Front end of a 1 kW servo motor that stands on a gearbox adapter. Heights are from the mounting face, upward into the motor.

Below: a 95 H7 bore and four M6 threads on a 145 circle at 45 degrees. Above: the housing's end face at 12, with a 101 H7 bore and four M5 threads on a 113 circle at 45 degrees.

The shaft runs in a 25 × 52 × 15 bearing, from 8 to 23. It must locate the shaft both ways, cold or at 100 °C. A circlip 33 across turns just under it. A retaining ring, 74 outside and 46 inside, lies on the bearing with four M4 screws on a 62 circle. A 25 × 40 × 7 lip seal, from -3 to 4, keeps gearbox grease out. The winding starts at 36.

Torque peaks at 9.6 N m. Water must not enter at the housing. Flange outline: up to 125 square. 600 a year.

Two pilots and a bearing seat must share one axis, so the round features are turned, after the 120 mm square and its holes are milled in a 6061 block.

The plate is 12 thick. A 3 mm spigot of 94.96 enters the adapter, and a 7 mm pilot of 100.96 enters the housing, with an O-ring groove behind a 2 mm land.

Warm aluminium grows away from a steel bearing, so a press fit would not hold. The outer ring slides into an H6 bore instead and rests on a shoulder at 8. The hub round it ends at 22.8, so the bearing stands 0.2 proud and the retaining ring clamps it at any temperature. The hub is 72 across, which leaves room for M4 threads in its 10 mm wall.

Below the shoulder a 46 mm chamber clears the circlip, and a narrow land stops the seal. The M5 heads sink 6 mm into the mounting side.

The model, in CadQuery:

```python
"""Motor flange."""

import math
import cadquery as cq

THREADS = {4: (0.7, 3.3)}
CLEAR = {5: 5.5, 6: 6.6}
LEAD_IN = 0.5
EDGE_BREAK = 0.5  # on cut edges that a hand or a cable meets
PILOT_PLAY = 0.04
PILOT_RING = dict(wide=2, deep=1.15, land=2)  # O-rings stretched into a groove round a pilot, behind a land
FLANGE_W, FLANGE_T, FLANGE_CORNER, MOTOR_PCD = 120, 12, 2, 145
SPIGOT_D, SPIGOT_H = 95, 3  # IEC 72 spigot
END_PILOT_H = 7
END_SEAT_D = 101
TIE_PCD = 113
TIE_SINK_D = 9.5
TIE_SINK = 6
FRONT_BEARING, FRONT_BEARING_Z = (25, 52, 15), 8  # 6205 C3
FRONT_BEARING_TOP, RETAINER_NIP = FRONT_BEARING_Z + FRONT_BEARING[2], 0.2  # the outer ring slides into H6 and stands proud of its hub, so that the retainer clamps it, cold or warm
BEARING_HUB_D, BEARING_HUB_TOP, CLIP_ROOM_D, SEAL_LAND_D = 72, FRONT_BEARING_TOP - RETAINER_NIP, 46, 36
HUB_FILLET = 2
RETAINER_PCD = 62
MOTOR_SEAL = (25, 40, 7)


def polar(radius, angle):
    return radius * math.cos(math.radians(angle)), radius * math.sin(math.radians(angle))


def circle_of(pcd, count, start=45):
    return [polar(pcd / 2, start + k * 360 / count) for k in range(count)]


def drill_depth(size, thread):
    return thread + 3 * THREADS[size][0]


def tapped(size, thread):
    """A blind tapped hole down from z = 0, with the tap drill's run-on and point."""
    core, deep = THREADS[size][1] / 2, drill_depth(size, thread)
    return (
        cq.Workplane("XZ")
        .polyline([(0, 0), (size / 2, 0), (size / 2, -thread), (core, -thread), (core, -deep), (0, -deep - core * math.tan(math.radians(20)))])
        .close()
        .revolve(360, (0, 0), (0, 1))
    )


def pilot_root(bore):
    """The diameter of the groove in a pilot that seals in this bore."""
    return bore - 2 * PILOT_RING["deep"]


RING_BACK = PILOT_RING["land"] + PILOT_RING["wide"] / 2  # from the end of a pilot to the middle of its O-ring
TIE_HOLES, MOTOR_HOLES = (circle_of(pcd, 4) for pcd in (TIE_PCD, MOTOR_PCD))
RETAINER_HOLES = circle_of(RETAINER_PCD, 4)
THREAD_DEPTH = {"retainer": 8.5}
SEAL_TOP = MOTOR_SEAL[2] - SPIGOT_H
END_PILOT_D, FLANGE_PILOT_Z = END_SEAT_D - PILOT_PLAY, FLANGE_T + END_PILOT_H


def make_motor_flange():
    plate = (
        cq.Workplane("XY")
        .box(FLANGE_W, FLANGE_W, FLANGE_T, centered=(True, True, False))
        .edges("|Z")
        .chamfer(FLANGE_CORNER)
        .faces("<Z or >Z")
        .edges()
        .chamfer(EDGE_BREAK)
    )

    # spigot, end pilot with its O-ring groove, and bearing hub
    spigot, pilot, hub = (SPIGOT_D - PILOT_PLAY) / 2, END_PILOT_D / 2, BEARING_HUB_D / 2
    root = pilot_root(END_SEAT_D) / 2
    groove = FLANGE_PILOT_Z - RING_BACK
    low, high = groove - PILOT_RING["wide"] / 2, groove + PILOT_RING["wide"] / 2
    bend = HUB_FILLET * (1 - math.sqrt(0.5))
    turned = (
        cq.Workplane("XZ")
        .moveTo(0, -SPIGOT_H)
        .lineTo(spigot - LEAD_IN, -SPIGOT_H)
        .lineTo(spigot, -SPIGOT_H + LEAD_IN)
        .lineTo(spigot, FLANGE_T)
        .lineTo(pilot, FLANGE_T)
        .lineTo(pilot, low)
        .lineTo(root, low)
        .lineTo(root, high)
        .lineTo(pilot, high)
        .lineTo(pilot, FLANGE_PILOT_Z - LEAD_IN)
        .lineTo(pilot - LEAD_IN, FLANGE_PILOT_Z)
        .lineTo(hub + HUB_FILLET, FLANGE_PILOT_Z)
        .threePointArc((hub + bend, FLANGE_PILOT_Z + bend), (hub, FLANGE_PILOT_Z + HUB_FILLET))
        .lineTo(hub, BEARING_HUB_TOP - LEAD_IN)
        .lineTo(hub - LEAD_IN, BEARING_HUB_TOP)
        .lineTo(0, BEARING_HUB_TOP)
        .close()
        .revolve(360, (0, 0), (0, 1))
    )

    # seal seat, seal land, clip room and bearing seat
    seal, bearing = MOTOR_SEAL[1] / 2, FRONT_BEARING[1] / 2
    bore = (
        cq.Workplane("XZ")
        .polyline([
            (0, -SPIGOT_H),
            (seal + LEAD_IN, -SPIGOT_H),
            (seal, -SPIGOT_H + LEAD_IN),
            (seal, SEAL_TOP),
            (SEAL_LAND_D / 2, SEAL_TOP),
            (SEAL_LAND_D / 2, SEAL_TOP + 1.5),
            (CLIP_ROOM_D / 2, SEAL_TOP + 1.5),
            (CLIP_ROOM_D / 2, FRONT_BEARING_Z),
            (bearing, FRONT_BEARING_Z),
            (bearing, BEARING_HUB_TOP - LEAD_IN),
            (bearing + LEAD_IN, BEARING_HUB_TOP),
            (0, BEARING_HUB_TOP),
        ])
        .close()
        .revolve(360, (0, 0), (0, 1))
    )
    flange = plate.union(turned).cut(bore)

    retainer_hole = tapped(4, THREAD_DEPTH["retainer"])
    for x, y in RETAINER_HOLES:
        flange = flange.cut(retainer_hole.translate((x, y, BEARING_HUB_TOP)))

    front = cq.Plane(origin=(0, 0, 0), xDir=(1, 0, 0), normal=(0, 0, -1))
    return (
        flange.copyWorkplane(cq.Workplane(front))
        .pushPoints(MOTOR_HOLES)
        .hole(CLEAR[6])
        .copyWorkplane(cq.Workplane(front))
        .pushPoints(TIE_HOLES)
        .cboreHole(CLEAR[5], TIE_SINK_D, TIE_SINK)
    )


result = make_motor_flange()
```
